- One of two long members of a spray boat's welded frame, 392 mm apart. It ties the float bearers to the spray boom.
- Datum: paddle-wheel axis, x aft. All joining tubes are 25.4 mm square.
- Outboard side: tubes at x = -485, -420, -76 and 144.
- Inboard side: tubes at -46, 144, 374 and 510, and uprights at -487 and -300.
- On top: a boom riser from 683 to 758, and M6 screws from above at 216, 326 (pump) and 588 (cross tie).
- A straight driver must pass across it at x = ±22, mid-height, to reach M6 screws beyond.
- Load: 160 N down at x = 937, with the floats holding the rail at -420 and 144.
- Wet, outdoors. 80 a year.

The load bends the rail most at the aft bearer: 160 N × 0.78 m = 125 N m. I use 25.4 mm square 6061-T6 tube with 3.2 mm wall, which sees 67 MPa there; welded 6061 yields at roughly 105. It matches the joining tubes, so their faces meet flush for welding.

It is sawn to 1,258 mm, from -500, just past the front upright, to 758, flush with the riser. Both rails are drilled alike, so there is no left or right.

Once welded in, the tube's inside can't be reached with a nut. The three top fixings are therefore 9 mm holes, countersunk to 11 mm for flush M6 rivet nuts. The one at 216 is the weakest section, with about 80 MPa, but lies clear of the welds. Two 9 mm cross holes at ±22 pass the driver. Five 6.6 mm holes in the top wall are spares. No nut reaches them either, so one must be opened to 9 mm, countersunk to 11 mm and given a rivet nut before it can hold an M6 screw.

The model, in OpenSCAD:

```openscad
// Rail.

$fn = 96;

SIDES = [-1, 1];
TUBE = 25.4;
HALF = TUBE / 2;
FRAME_WALL = 3.2;
M6_CLEAR = 6.6;
NUT_HOLE = 9;  // open countersunk M6 rivet nuts
NUT_SINK = 11;
DRIVER_HOLE = 9;
RAIL_FROM = -500;
RAIL_TO = 758;
RAIL_HOLES = [-265, -215, -190, 460, 485];  // spare fixing holes
STERN_TIE_X = 588;
MOTOR_PLATE_BOLT_X = 22;
PUMP_PLATE_BOLT_XS = [216, 326];
eps = 0.01;

// A square tube along x, open at both ends.
module tube(start, end) {
    bore = TUBE - 2 * FRAME_WALL;
    difference() {
        translate([start, -HALF, -HALF])
            cube([end - start, TUBE, TUBE]);
        translate([start - 1, -bore / 2, -bore / 2])
            cube([end - start + 2, bore, bore]);
    }
}

// A countersunk hole through the top wall.
module nut_hole() {
    sink = (NUT_SINK - NUT_HOLE) / 2;
    cylinder(d = NUT_HOLE, h = HALF);
    translate([0, 0, HALF - sink])
        cylinder(r1 = NUT_HOLE / 2, r2 = NUT_SINK / 2 + eps, h = sink + eps);
}

difference() {
    tube(RAIL_FROM, RAIL_TO);

    for (x = concat(PUMP_PLATE_BOLT_XS, [STERN_TIE_X]))
        translate([x, 0, 0])
            nut_hole();

    for (side = SIDES)
        translate([side * MOTOR_PLATE_BOLT_X, 0, 0])
            rotate([90, 0, 0])
                cylinder(d = DRIVER_HOLE, h = 2 * TUBE, center = true);

    for (x = RAIL_HOLES)
        translate([x, 0, 0])
            cylinder(d = M6_CLEAR, h = TUBE);
}
```
